This part holds a filter fan in a cabinet wall and leads air to the fan. Origin: fan axis, at the back of the part's outer collar; +z toward the room, y up; mm.

- Wall: cut-out 292 square, sheet 1 to 4. Push in from the room, no tools.
- Foam bead against the wall: 304.4 square outside, 4 wide, 5 high; squeeze it 34 to 50%.
- Front frame: hooks 14 wide, barbs at z −24.2, at (±134.7, −80) and (±130.9, 110).
- Sealing labels: 26 × 10, 0.1 thick, one sunk into the back of the floor behind each hook, to close the window there.
- Grille pins: 3.6 across, y −156.9, z 3.4, x ±124.5 to ±128.5.
- Mat: 264 high, 246 wide at its ends, 270 at mid-height; z −21.5 to −9.5.
- Screen and fan: at z −30. M4 screws at (±105, ±105) in limiters 7 across, 3 long, heads 12; 2.9 tapping screws at (±42, ±42).
- Contact strips, 0.15 thick, wrap the walls at ±144.8, with feet 11 wide behind the floor; they can be notched. Forward of z −7, slits 2.5 wide at 8 pitch, one of them at mid-length, part them into fingers.

Unit weight 40 N. Splashes must drain to the room. 10,000 a year.

Latches, seal groove, mat seat and fan mounting meet here, so one injection moulding in PC-ABS V0 replaces a set of brackets. Walls are 2 mm.

Sheet from 1 to 4 mm needs stepped latches. Each of four corner wings has tongues with shoulders at 2.1, 2.9, 3.7 and 4.5 mm. With the bead 3 mm proud of the collar, one of them holds it at 34 to 50% squeeze. Two slides form the room under the tongues.

Five ribs at the top and five at the bottom stand about 0.3 mm inside the cut-out. The lower five carry the weight, 8 N each.

A closed rim laps the mat by 6 mm and bites 2 mm into it. Outside the rim, the bottom wall falls 9° to three drains cut 1 mm into the collar.

Lattice ribs 2 mm thick at 42 mm pitch back the mat and carry the tapping screws. The limiters pass through clear holes, so the fan's clamping force bypasses the plastic.

CAD program (CadQuery, mm):

```python
"""Base."""

from math import asin, degrees, radians, tan
import cadquery as cq

wall, play = 2, 0.15
draft, slight = 1, 0.5  # slight: where faces slide past each other
front = 320
front_t = 6.5
corner = 6
back = front_t - wall  # back of the face plates
seam_mid = 139
seam_end = 124.5
seam_y = 147  # beyond it the joint runs straight, so that the grille swings clear
seam_r = (seam_y**2 + (seam_mid - seam_end) ** 2) / (2 * (seam_mid - seam_end))
hook_ys = (-80, 110)
hook_w = 14
hook_z = -24.2
hook_play = 0.2
blade_z = -9.5
pin_d, pin_l, pivot_in = 3.6, 4, 3.1  # pivot_in: from the face and from the lower edge
pivot_y, pivot_z = pivot_in - front / 2, front_t - pivot_in
cutout = 292  # trade cut-out for 320 mm filter fans
tray_w, tray_d = 288, 30
tray_h, lean = 277, 9  # at the floor; top and bottom lean, for the wings to fold and water to run out
rest, drain_w, drain_d = 0.5, 36, 1  # gap between collar and front; drains across the lower collar
collar, collar_t, collar_rim, channel_d = 307, back - rest, 1.1, 2
airway_d, rib_pitch, rib_t, sprue_pad, screen_boss, screen_pilot = 260, 42, 2, 8, 6.5, 2.3
wing_x, tongue_w, tongue_pitch, tongue_t, tongue_z = 84, 10, 16, 2, -27.5
root_y, knee_y, knee_z, reach_y, ramp_z = 142.4, 144.5, -14, 147.4, -5.2  # a tongue's back: under the contact strip as far as the knee
heel_y, heel_l, heel_t = 146.2, 1.1, 1.2  # the heel before its shoulder presses on the cut edge, so that it can't splay
tongue_gaps = (2.1, 2.9, 3.7, 4.5)  # on any wall of 1 to 4, one holds the gasket 34 to 50% squeezed
tongue_xs = [wing_x + k * tongue_pitch for k in range(len(tongue_gaps))]
guides, guide_pitch, guide_t, guide_l, tab_w = 5, 32, 1.4, 5, 20  # centring ribs; tabs behind the pivots
gasket = collar - 2 * collar_rim - 0.4
gasket_w = 4
groove_in = gasket / 2 - gasket_w - 0.2
label_l = 26
label_w = 10
label_sink = 0.3
label_at = -1.5
mat_h, mat_end, mat_bulge, mat_r = 264, 246, 21, 700
mat_t = 12
mat_z, mat_lap, mat_bite = blade_z - mat_t, 6, 2  # it laps the rim of its seat, which the blades press into it
screen_fix = 2 * rib_pitch  # four screws hold it to the lattice, so that it can't buzz
strip_t = 0.15
strip_foot = 11
web_y = 144.8
end_foot = 2 * (web_y - strip_foot) - 1
fix_pitch = 210
limiter_d = 7
limiter_l = 3
limiter_head = 12


def slope(angle):
    return tan(radians(angle))


def corners(pitch):
    return [(sx * pitch / 2, sy * pitch / 2) for sx in (-1, 1) for sy in (-1, 1)]


def spread(part, places):
    """Copies of a part at these points or locations."""
    return cq.Workplane("XY").pushPoints(places).eachpoint(lambda loc: part.val().moved(loc))


def facing(z0, z1):
    """The plane at z0 that looks toward z1."""
    return cq.Plane(origin=(0, 0, z0), xDir=(1, 0, 0), normal=(0, 0, z1 - z0))


def prism(points, x0, x1):
    """A section of (y, z) points, drawn out from x0 to x1."""
    return cq.Workplane("YZ", origin=(x0, 0, 0)).polyline(points).close().extrude(x1 - x0)


def leaf(points, x, width):
    """A section of (y, z) points, drawn out to both sides of x, with draft toward the back."""
    z0, z1 = max(z for y, z in points), min(z for y, z in points)
    return (
        cq.Workplane(facing(z0, z1))
        .center(x, 0)
        .rect(width, 2 * front)
        .extrude(z0 - z1, taper=slight + 0.1)
        .intersect(prism(points, x - width, x + width))
    )


def plate(size, clip, z0, z1):
    """A square with clipped corners, drafted from z0 toward z1."""
    outline = cq.Sketch().rect(size, size).vertices().chamfer(clip).reset()
    return cq.Workplane(facing(z0, z1)).placeSketch(outline).extrude(abs(z1 - z0), taper=draft)


def peg(d, z0, z1, taper=2):
    """A round boss or core, d across at z0 and drafted toward z1."""
    return cq.Workplane(facing(z0, z1)).circle(d / 2).extrude(abs(z1 - z0), taper=taper)


def on_seam(ys):
    """Places on both curved joints between front frame and grille, at these heights, with Y pointing outward."""
    return [
        cq.Location((0, 0, 0), (0, 0, 1), turn)
        * cq.Location((seam_mid - seam_r, 0, 0), (0, 0, 1), side * degrees(asin(y / seam_r)) - 90)
        * cq.Location((0, seam_r, 0))
        for y in ys
        for turn, side in ((0, 1), (180, -1))
    ]


def end_wall(z):
    """Height of the tray's top."""
    return tray_h / 2 + (z + tray_d) * slope(lean)


def tray(inset):
    """The tray's outside, or the room that lies so far inside it."""
    z0 = inset - tray_d
    y0, y1 = end_wall(z0) - inset, end_wall(collar_t) - inset
    height = collar_t - z0
    return (
        cq.Workplane(facing(collar_t, z0))
        .rect(tray_w - 2 * inset + 2 * height * slope(draft), 2 * front)
        .extrude(height, taper=draft)
        .intersect(prism([(-y0, z0), (y0, z0), (y1, collar_t), (-y1, collar_t)], -front, front))
    )


def barrel(inset, z0, z1, taper=0):
    """The mat's outline, less inset a side at z0, and drafted toward z1."""
    x, y = mat_end / 2 - inset, mat_h / 2 - inset
    side = [(x, -y), (x + mat_bulge, 0), (x, y)]
    points = side + [(-x, -y) for x, y in side]
    outline = (
        cq.Sketch()
        .face(cq.Wire.makePolygon([cq.Vector(x, y, 0) for x, y in points], close=True))
        .vertices("<Y or >Y")
        .fillet(3)
        .reset()
        .vertices("<X or >X")
        .fillet(mat_r)
        .reset()
    )
    return cq.Workplane(facing(z0, z1)).placeSketch(outline).extrude(abs(z1 - z0), taper=taper)


def tongue_tip(gap):
    """Shoulder and heel of a snap tongue."""
    return [(reach_y, -gap), (heel_y, -gap), (heel_y - 0.1, heel_l - gap), (end_wall(0) - 1, heel_l - gap)]


def wing_room():
    """The room under a wing's tongues and over its flat; it widens toward the corner, for the slide that forms it."""
    start, sink = wing_x - tongue_w / 2 - 1, (tongue_xs[-1] - wing_x + tongue_w) / 2 * slope(slight)
    heel = heel_y - heel_t - sink
    section = [
        (end_wall(tongue_z) - wall, tongue_z),
        (root_y - tongue_t - sink, tongue_z),
        (knee_y - tongue_t - sink, knee_z),
        (heel, heel_l - tongue_gaps[-1]),
        (heel, 0),
        (end_wall(0) - wall, 0),
    ]
    outline = cq.Wire.makePolygon([cq.Vector(start, y, z) for y, z in section], close=True)
    length = collar / 2 + 10 - start
    under = cq.Solid.extrudeLinear(cq.Face.makeFromWires(outline), cq.Vector(length, length * slope(slight), 0))
    over = (
        cq.Workplane("XZ", origin=(0, groove_in + 0.1, 0))
        .polyline([(start, -1), (collar, -1), (collar, (collar - start) * slope(slight)), (start, 0)])
        .close()
        .extrude(groove_in - end_wall(0))
    )
    return cq.Workplane(obj=under), over


def catch_window():
    """The opening through the floor that forms a catch's ledge."""
    return (
        cq.Workplane("XY", origin=(0, label_at, -tray_d))
        .rect(hook_w + 1, 2.6)
        .extrude(tray_d + hook_z + hook_play, taper=draft)
    )


def screen_pin():
    return peg(screen_pilot + 0.1, -tray_d, mat_z - 1.5, slight)


floor = wall - tray_d

# Tray, and the collar with its groove for the gasket and its drains
rim = (
    plate(collar, corner - 1, 0, collar_t)
    .cut(plate(collar - 2 * collar_rim, corner - 2, 0, channel_d))
    .union(plate(2 * groove_in, corner - 3.5, channel_d, 0))
    .cut(plate(2 * (groove_in - collar_rim), corner - 4, 0, channel_d))
)
drains = (
    cq.Workplane("XY", origin=(0, -collar / 2, collar_t))
    .rarray(2 * rib_pitch, 1, 3, 1)
    .rect(drain_w, 2 * rib_pitch)
    .extrude(drain_d, both=True)
)
airway = barrel(mat_lap + rib_t / 2, -tray_d, 0).intersect(
    cq.Workplane("XY").circle(airway_d / 2).extrude(front / 2, both=True)
)
base = tray(0).union(rim).cut(tray(wall)).cut(drains).cut(airway)

# Lattice: three ribs each way run to the walls, where they centre the mat; an inner square leaves the corners open to the airway
ribs = (
    cq.Workplane("XY", origin=(0, 0, -tray_d))
    .rarray(1, rib_pitch, 1, 3)
    .rect(front, rib_t)
    .rarray(1, 4 * rib_pitch, 1, 2)
    .rect(4 * rib_pitch + rib_t, rib_t)
    .extrude(tray_d + blade_z - 1, taper=draft)
)
lattice = (
    ribs.union(ribs.rotate((0, 0, 0), (0, 0, 1), 90))
    .cut(barrel(-1, blade_z, mat_z, 3))
    .intersect(tray(0))
)
base = base.union(lattice).union(peg(sprue_pad, -tray_d, floor))

# Closed rim on which the mat seals; outside it a gutter runs down to the drains
seat = barrel(mat_lap, -tray_d, mat_z + mat_bite, draft).cut(
    barrel(mat_lap + rib_t, mat_z + mat_bite, -tray_d, draft)
)
base = base.union(seat)

# Bosses for the screen's screws, and pads for the fan's limiters
base = (
    base.union(spread(peg(screen_boss, -tray_d, mat_z, draft), corners(screen_fix)))
    .cut(spread(screen_pin(), corners(screen_fix)))
    .union(spread(peg(limiter_head + 1, floor, limiter_l - tray_d), corners(fix_pitch)))
    .cut(
        cq.Workplane("XY")
        .pushPoints(corners(fix_pitch))
        .circle(limiter_d / 2 + 2 * play)
        .extrude(front, both=True)
    )
)

# Catches for the frame's hooks
catch = (
    cq.Workplane("XY", origin=(0, -2.7, floor))
    .rect(hook_w + 2 * wall + 1, 4.5)
    .extrude(mat_z - floor, taper=draft)
)
label = cq.Workplane("XY", origin=(0, label_at, -tray_d)).box(label_l + 1, label_w + 1, 2 * label_sink)
base = (
    base.union(spread(catch, on_seam(hook_ys)))
    .cut(spread(catch_window(), on_seam(hook_ys)))
    .cut(spread(label, on_seam(hook_ys)))
)

# Snap wings at the corners: their tongues are shorter toward the corner, with a flat on the collar before their tips
under, over = wing_room()
y0, y1, reach = end_wall(0) - 1, groove_in - 0.5, tongue_w / 2 + 1
wings = prism([(y0, 0), (y1, 0), (y1, channel_d), (y0, channel_d)], wing_x - reach, tongue_xs[-1] + reach)
for x, gap in zip(tongue_xs, tongue_gaps):
    line = [
        (end_wall(-tray_d) - 1, -tray_d),
        (root_y - 0.2, -tray_d),
        (root_y, tongue_z),
        (knee_y, knee_z),
        (reach_y - 0.1, ramp_z),
    ]
    wings = wings.union(leaf(line + tongue_tip(gap), x, tongue_w))
wings = wings.cut(under).mirror("YZ", union=True).mirror("XZ", union=True)
base = base.union(wings).cut(over.mirror("YZ", union=True).mirror("XZ", union=True))

# Ribs that back the end strips; their heads, between the fingers, centre the tray in the cut-out and carry its weight
guide = [
    (end_wall(-tray_d) - 1, -tray_d),
    (knee_y - 0.5, -tray_d),
    (knee_y, -guide_l - 1),
    (cutout / 2 - 0.35, -3),
    (cutout / 2 - 0.25, channel_d),
    (end_wall(0) - 1, channel_d),
]
guide_xs = [(k - (guides - 1) / 2) * guide_pitch for k in range(guides)]
guide_pair = leaf(guide, 0, guide_t + 0.2).mirror("XZ", union=True)
base = base.union(spread(guide_pair, [(x, 0) for x in guide_xs]))

# Rebate for the feet of the contact strips
base = base.cut(
    cq.Workplane("XY", origin=(0, 0, -tray_d))
    .rect(front, front)
    .rect(end_foot, end_foot)
    .extrude(strip_t)
)

# Tabs that close the pivot seats from behind
y0, y1, z = pivot_y - 0.8, collar_rim - collar / 2, pivot_z - pin_d / 2 - play
tab = prism([(y0, 0), (y1, 0), (y1, z), (y0, z)], -tab_w / 2, tab_w / 2)
tab_x = seam_end + pin_l / 2
base = base.union(spread(tab, [(-tab_x, 0), (tab_x, 0)]))

result = base
```
